Under the seat of our powered chair hangs a bag for battery and motor driver. Two side panels, 410 mm apart, are given; you do the strip that joins them.

Coordinates are back and up from a panel's lower front corner: (0, 0), (130, 0), (185, 145), (185, 225), (0, 225), with corners of 40 mm radius. The seam runs 7 mm inside that edge. Each case is 105 × 26 × 165 mm and stands upright against a panel, from 21 to 127 mm back and 30 to 195 mm up. It must lift out, tip flat and slide out forward, all under the seat's cloth, which is 281 mm up and begins 80 mm back. A separate lid starts 145 mm back on top and hangs down in front to a height of 160 mm.

Leads up to 6 mm thick come in from behind at 169 mm height, 185 mm either side of the middle. The driver gives off up to 10 W. Folding brings the panels within 60 mm of each other. 3,000 a year.

The strip has to crumple each time the chair folds, so it is 2 mm fabric, cut flat, punched and sewn along both panels. It follows their outline 7 mm in and is 410 mm wide. Cut just so wide, it would end at the panels' faces with nothing to sew through. The blank is therefore 7 mm wider along each side, 424 mm in all; these edges are turned outward against the panels' rims and snipped round the corners.

It does not go all the way round. On top it ends 135 mm back, behind the standing cases, so it is out of their way as they rise. They can't go straight up: the seat leaves 86 mm above them, which would bring their feet to 116 mm, still below the front edge. Each tips toward the middle as it rises, until it lies flat. Swung about a line 32 mm up and 22 mm to its own side of the middle, its top corner reaches 277 mm, 4 mm under the cloth. In front it ends at 185 mm height, 33 mm under the top seam, so a 26 mm case lying flat slides out over the edge. The lid laps both ends, by 10 mm on top and 25 mm in front.

On top the turned edges start only 153 mm back, behind the cloth sleeves that hang the panels and are sewn to the same faces. The strip's first 18 mm there stay unsewn at the sides, and lift with the lid. In front the edges run right up to the strip's end. The tapes that shut the lid reach the panels' faces there, so their designer is asked to set each 2 mm nearer the middle.

All holes are 16 mm, one punch. The outermost two in the back pass the leads. Ten more there and ten in the floor let air rise through the bag: about 2,000 mm² in and as much out for the driver's 10 W.

CAD program (OpenSCAD, mm):

```openscad
// Bag gusset. x is back, y across from the middle, z up; the panels' lower front corners are at x = -265, z = 240.

$fn = 96;
eps = 0.01;

RAIL_Y = 210;
BAR_WIDE = 10;
BAG = [[-265, 240], [-135, 240], [-80, 385], [-80, 465], [-265, 465]];
BAG_R = 40;
BAG_RIM = 7;
GUSSET_T = 2;
BAG_MOUTH = [-130, 425];
SEAM_X = -112;  // on top the turned edges start here, behind the sleeves that hang the panels
LEAD_HOLE = [185, 409, 16];  // y, z and size of the leads' holes in the bag's back
VENT_YS = [35, 65, 95, 125, 155];
VENT_X = -195;  // holes like these in its back and floor cool the driver

PANEL_Y = RAIL_Y - BAR_WIDE / 2;
SIDES = [-1, 1];

// The bag's outline, inset and with round corners, from panel to panel.
module bag_body(inset = 0, extra = 0) {
    rotate([90, 0, 0])
        linear_extrude(2 * (PANEL_Y + extra), center = true)
            offset(r = BAG_R - inset)
                offset(delta = -BAG_R)
                    polygon(BAG);
}

module mouth(back_x = BAG_MOUTH[0]) {
    translate([back_x - 200, -RAIL_Y, BAG_MOUTH[1]])
        cube([200, 2 * RAIL_Y, 100]);
}

// Turned outward against the panels' rims, to be sewn through; the snips round the corners are left off
module seam_edges() {
    difference() {
        bag_body();
        cube([1000, 2 * (PANEL_Y - GUSSET_T), 1000], center = true);
        mouth(SEAM_X);
    }
}

module back_holes() {
    for (s = SIDES, y = concat(VENT_YS, [LEAD_HOLE[0]]))
        translate([BAG[3][0] - BAG_RIM, s * y, LEAD_HOLE[1]])
            rotate([0, 90, 0])
                cylinder(d = LEAD_HOLE[2], h = 10, center = true);
}

module floor_holes() {
    for (s = SIDES, y = VENT_YS)
        translate([VENT_X, s * y, BAG[0][1] + BAG_RIM])
            cylinder(d = LEAD_HOLE[2], h = 10, center = true);
}

module gusset() {
    difference() {
        union() {
            bag_body(BAG_RIM);
            seam_edges();
        }
        bag_body(BAG_RIM + GUSSET_T, eps);
        mouth();
        back_holes();
        floor_holes();
    }
}

gusset();
```
